Two lift bars raise a crawler's camera head. A third link, parallel to them, keeps the head level. That link is the part wanted.

- Pivot distance 168 mm, the same as the lift bars'.
- Foot: a fixed lug 21 mm wide, with a shoulder screw on each side, 6 mm across and 6 long. Above the pivot the lug reaches no more than 8 mm from it.
- Head end: a bracket with 33.4 mm between its cheeks. From each cheek a shoulder screw points inward, and its 5.5 mm of M5 thread starts 16.25 from the middle plane.
- The lift bars lie in the same planes, from 10.75 to 16.25 either side of the middle, and are 14 mm high. At full height their pivot line comes within 14.3 mm of this part's. Their shaft lies 16 mm below the foot pivot and 10.5 mm ahead of it, on the head's side. Round it they are 18 mm high, and outside each, from 16.25 outward, a collar reaches 10 mm from the shaft toward this part.
- Swing 3 to 75 degrees above level.
- Up to 600 N along the link when the head is knocked head-on at full height.
- Wet, knocked about, carried by hand; 60 a year.

The closest approach sets the height. With 14.3 mm between pivot lines and 7 mm taken by the lift bars, I have 7.3 mm on that side, so the link is 14 mm high.

Low down, the collars are in the way. At 3 degrees the pivot lines are 16.5 mm apart, so the cheeks come 9.5 mm from the shaft, 0.5 mm inside the collars' reach. The faces are flush at 16.25, and the link has 0.25 mm of side play at the lug: a square edge can catch on a collar. So each cheek has a 1 mm chamfer round its outer face. That leaves 0.5 mm beside the collar, twice the play.

The gap to the lift bars also pinches. It closes from 5.1 mm at 33 degrees to 0.3 mm at full height, with the motor behind it, and a fingertip can get in. No height of the link shuts it at every angle. So the web's outside carries the warning of crushed hands (ISO 7010 W024), 25 mm high and laser-marked, and the supply is cut before anyone takes hold of the arm.

Two loose strips could each lean or bend alone. I make one channel, 32.5 mm wide, with 5.5 mm cheeks and a 3 mm web on the side away from the lift bars. It also covers them. The web stops 12 mm short of the foot pivot, so the link can swing about the lug.

Aluminium 6061-T6 is plenty. The weakest section is at the foot, where there is no web and each cheek has an 8 mm hole and loses 1 mm² to its chamfer: 600/(2 × (5.5 × 6 − 1)) = 9 MPa. Those holes take thin plain bushes for the shoulder screws. The head end is tapped M5.

At this volume it is milled from bar. Outline and pivots are cut while it is solid, so both cheeks match, and the channel comes last. An end mill cannot cut sharp inside corners where the web's end meets the cheeks, so they have a 3 mm radius. It starts 9 mm from the pivot, which still clears the lug. The edges without a chamfer are broken 0.3 mm by tumbling, for the hands that carry it. Then the link is anodised against the wet, in blue, on which the laser's mark shows.

The part in CadQuery (millimetres):

```python
"""Level bar. A channel that covers the lift bars and keeps the head level.

x runs from the foot pivot to the head, y toward the lift bars; z = 0 is the middle plane.
Edges drawn sharp are broken 0.3 by tumbling. After anodising, the web's outside is laser-marked with the pinch warning.
"""

import cadquery as cq

LEAD_IN = 0.4
ARM_L = 168
BAR_H = 14
BAR_T = 5.5
BAR_IN = 10.75
BAR_WEB = 3
BAR_OUT = BAR_IN + BAR_T
PIVOT_BUSH = (6, 8, 5)
COLLAR_CHAMFER = 1  # lets the cheeks pass the lift shaft's collars
CORNER_R = 3  # left by the end mill


def seat(body, face, d, depth):
    """A reamed or bored hole with its lead-in."""
    return body.faces(face).workplane(origin=(0, 0, 0)).cskHole(d, d + 2 * LEAD_IN, 90, depth)


channel = (
    cq.Workplane("XY")
    .box(ARM_L + 2 * BAR_H, BAR_H, 2 * BAR_IN, centered=(False, False, True))
    .translate((-BAR_H, BAR_WEB - BAR_H / 2, 0))
)

# room for the lug
lug_room = (
    cq.Workplane("XY")
    .box(BAR_H + 12, 2 * BAR_H, 2 * BAR_IN, centered=(False, True, True))
    .edges("|Y and >X")
    .fillet(CORNER_R)
    .translate((-BAR_H, 0, 0))
)

bar = (
    cq.Workplane("XY")
    .center(ARM_L / 2, 0)
    .slot2D(ARM_L + BAR_H, BAR_H)
    .extrude(BAR_OUT, both=True)
    .faces("<Z or >Z")
    .edges()
    .chamfer(COLLAR_CHAMFER)
    .cut(channel)
    .cut(lug_room)
)
for face in (">Z", "<Z"):
    bar = seat(bar, face, PIVOT_BUSH[1], BAR_OUT)
bar = bar.faces(">Z").workplane(origin=(ARM_L, 0, 0)).hole(5, 2 * BAR_OUT)

result = bar
```
